Design the lid over the electronics at the back of an indoor servo motor, protected to IP40 and opened for service; 20,000 are made a year. It closes a round opening 62 mm across and 5.5 deep, sealed by an O-ring of 59.5 x 1.5 mm. The face round the opening is a 69 mm round with flats 35 mm from the axis: 56 wide on top, 28 at the sides, 41 below. M2.5 threads lie at (±16, ±31) from the axis, and nothing may stand proud of the lid's back. Inside, leads arch up to 0.5 mm short of the face, within a 52 mm circle.

The lid has to seal, locate itself and leave the leads alone, which suggests a plate with a hollow spigot. I die-cast it in A380, and turn only the joint face and the spigot's outside.

The spigot is 61.96 across and 5 long, with a groove that squeezes the O-ring by a fifth. Its 56 mm bore clears the leads, which a solid spigot would crush. The plate is 2.5 thick and follows the outline of the face it closes, with a 0.6 mm rounded rear edge. That thickness takes the whole countersink of an M2.5 head, so the back stays flush.

An O-ring holds a lid firmly once the screws are out. Two notches in the joint, 6 wide and 2.5 deep, at top and bottom, let a blade lift it. They stop 1.5 mm outside the spigot, so the seal isn't touched.

The part in CadQuery (millimetres):

```python
"""Rear cover. z runs rearward along the motor's axis from its front flange, and y is up; the joint face lies at z = 169.3."""

import math
import cadquery as cq

FRAME, BODY_L = 70, 171.8
HALF = FRAME / 2
ROUND_D, FLAT_W = 69, 41  # a round with four flats
FLANK, EDGE_R, ROOT_R = 1.5, 1.2, 1  # the flats' flanks: draft, edge and root
STOCK = 0.5  # left on the castings where they are turned
BREAK = 0.4
BLOCK_W = 56
SIDE_W = 28
COVER_T, COVER_EDGE = 2.5, 0.6  # the cover's thickness and edge
COVER_Z = BODY_L - COVER_T
PRY_W, PRY_H, PRY_DEEP = 6, 1, 2.5  # two notches for a blade, to lift the cover off its O-ring
FIT = 0.04  # comes off each spigot
CORD_GROOVE_W = 2
CORD_GROOVE_H = 1.2
COVER_SEAT_D, COVER_SPIGOT_L, COVER_SPIGOT_BORE = 62, 5, 56
COVER_SCREW = (16, 31)
COVER_HOLE, COVER_SINK = 2.9, 5.6


def tan(angle):
    return math.tan(math.radians(angle))


def corners(x, y):
    return [(x, y), (-x, y), (-x, -y), (x, -y)]


def turned(points):
    """Revolves a profile of (radius, z) about the z axis."""
    return cq.Workplane("XZ").polyline(points).close().revolve(360, (0, 0, 0), (0, 1, 0))


def on_round(edge):
    c = edge.Center()
    return abs(math.hypot(c.x, c.y) - ROUND_D / 2) < 0.01 and min(abs(c.x), abs(c.y)) > 1


def plate(top, side, bottom):
    """The cover's plate in the body's section: the round, and flats of these widths."""
    plane = cq.Workplane("XY", origin=(0, 0, COVER_Z))
    body = plane.circle(ROUND_D / 2).extrude(COVER_T)
    for width, turn in ((top, 0), (side, 90), (bottom, 180), (side, 270)):
        foot = width / 2 + (HALF - 10) * tan(FLANK) * (width < BLOCK_W)
        flat = (
            cq.Workplane("XY", origin=(0, 0, COVER_Z))
            .polyline([(-foot, 10), (foot, 10), (width / 2, HALF), (-width / 2, HALF)])
            .close()
            .extrude(COVER_T)
            .rotate((0, 0, 0), (0, 0, 1), turn)
        )
        body = body.union(flat)
    body = (
        body.edges("|Z")
        .filter(lambda e: max(abs(e.Center().x), abs(e.Center().y)) > HALF - 0.01)
        .fillet(EDGE_R)
    )
    body = body.edges("|Z").filter(on_round).fillet(ROOT_R)
    return body.faces(">Z").edges().fillet(COVER_EDGE)


def spigot(d, root, length):
    """A spigot's outside from its root to its lead-in, as (radius, z), with the O-ring's groove in the middle."""
    r, middle = (d - FIT) / 2, root - length / 2
    floor = d / 2 - CORD_GROOVE_H
    return [(r, root), (r, middle + CORD_GROOVE_W / 2), (floor, middle + CORD_GROOVE_W / 2), (floor, middle - CORD_GROOVE_W / 2),
            (r, middle - CORD_GROOVE_W / 2), (r, root - length + BREAK), (r - BREAK, root - length)]


def notch_section(draft):
    return cq.Sketch().rect(PRY_W - 2 * draft, 2 * (PRY_DEEP - draft)).vertices().fillet(1 - draft)


end = COVER_Z - COVER_SPIGOT_L
notch = (
    cq.Workplane("XY", origin=(0, 0, COVER_Z - STOCK))
    .placeSketch(notch_section(0), notch_section(0.15).moved(cq.Location((0, 0, STOCK + PRY_H))))
    .loft(ruled=True)
)
bore = (
    turned([(0, end), (COVER_SPIGOT_BORE / 2, end), (COVER_SPIGOT_BORE / 2 - 0.5, COVER_Z), (0, COVER_Z)])
    .edges(">Z")
    .fillet(1)
)

cover = (
    plate(BLOCK_W, SIDE_W, FLAT_W)
    .union(turned([(0, COVER_Z), *spigot(COVER_SEAT_D, COVER_Z, COVER_SPIGOT_L), (0, end)]))
    .cut(bore)
    .cut(notch.translate((0, HALF, 0)))
    .cut(notch.translate((0, -HALF, 0)))
    .faces(">Z")
    .workplane(origin=(0, 0, BODY_L))
    .pushPoints(corners(*COVER_SCREW))
    .cskHole(COVER_HOLE, COVER_SINK, 90)
)

result = cover
```
